To stop a bag from sliding out of a robot's gripper, a guided air cylinder near each end pushes this part down on it with 295 N. The cylinder's yoke is 38 × 91 mm, with M6 threads at (±13, ±39) from its middle, the long side across the bag. An 8 mm rubber sheet will be glued underneath, and no screw head may touch the bag. The bag measures 750 × 350 mm, and the yoke's middle stands 254 mm from the bag's. Two per gripper, so 400 a year.

A small foot would dig into a soft bag, so the force is spread over 160 × 200 mm, which comes to about 9 kPa. The pad ends 41 mm before the end of the bag, and its corners are rounded to 25 mm so that they don't catch the cloth.

A flat plate is enough. If a lumpy bag bears on one of the 160 mm edges only, 295 N acts 54.5 mm from the yoke: 16 N m. The yoke is only 38 mm wide there, so I count on no more of the plate than that: in 38 mm of 4.76 mm plate it is 112 MPa, under half of the 240 MPa that 6061-T6 bears before it yields.

I use 6061-T6, because the pad rides at the end of the arm, and it weighs only 0.4 kg. It is laser-cut with its four 6.6 mm holes and tumbled, which takes off the sharp edge. The screws' heads, 6 mm high, lie in larger holes in the 8 mm rubber and stay clear of the bag.

CAD program (build123d, mm):

```python
"""Presser pad."""

from build123d import *

def corners(x, y):
    return [(x, y), (-x, y), (-x, -y), (x, -y)]


CLEARANCE = {3: 3.4, 4: 4.5, 5: 5.5, 6: 6.6, 8: 9, 10: 11, 12: 13.5, 16: 17.5, 20: 22}
YOKE_SCREWS = corners(13, 39)
PAD = (160, 200)
PAD_R = 25
PAD_T = 4.76


def pad_outline(hole):
    with BuildSketch() as outline:
        RectangleRounded(*PAD, PAD_R)
        with Locations(*YOKE_SCREWS):
            Circle(hole / 2, mode=Mode.SUBTRACT)
    return outline.sketch


with BuildPart() as pad:
    extrude(pad_outline(CLEARANCE[6]), PAD_T)

result = pad.part
```
